A motor leg tilts between two nylon cheeks and is locked by a cross bar that drops into notches in both. Design that bar; 24 a year, two in each boat.

The bar lies parallel to the tilt pivot, 101 mm from it. It rides in a nylon carrier 60 mm wide. The cheeks' inner faces are 60.6 mm apart and their outer faces 84.6 mm; the notches are 8.5 mm wide. The carrier is 26 mm deep where the bar crosses, and needs at least 6 mm of nylon on each side of it.

A 6 mm rod with an M6 thread meets the bar at mid-length, at right angles, and pushes it 16 mm to release it. Propeller thrust puts 130 N m on the pivot. Brackish water.

130 N m at 101 mm is 1.29 kN, or about 640 N on each end of the bar.

The notches call for 8 mm ends, and the overall length of 84 mm keeps them just inside the cheeks. The load acts about 6.7 mm beyond the shoulder: 640 N x 6.7 mm / 50 mm³ = 86 MPa. Stainless 316 yields at about 205 MPa and needs no coating that would wear off in the notches.

In the carrier the bar is 12 mm thick. That spreads the load on the nylon, leaves the walls their 6 mm and gives the cross-tapped M6 a full 12 mm of thread. The thick part is 59 mm long, so its shoulders stay inside the carrier and can't rub on the cheeks.

It is sawn from 12 mm bar, turned down at both ends, chamfered 0.5 mm and tapped across.

The part in CadQuery (millimetres):

```python
"""Latch bar. Its middle runs in the carrier, and its two thin ends drop into the notches."""

import cadquery as cq

LEAD = 0.5
CARRIER_W = 60
LATCH_D = 12
LATCH_END_D = 8
LATCH_L = 84
ROD_D = 6

LATCH_SHOULDER = CARRIER_W / 2 - LEAD

ends = cq.Workplane("XY").cylinder(LATCH_L, LATCH_END_D / 2).edges("%CIRCLE").chamfer(LEAD)
middle = cq.Workplane("XY").cylinder(2 * LATCH_SHOULDER, LATCH_D / 2).edges("%CIRCLE").chamfer(LEAD)
rod_hole = cq.Workplane("YZ").circle(ROD_D / 2).extrude(LATCH_D, both=True)  # M6

bar = middle.union(ends).cut(rod_hole)

result = bar
```
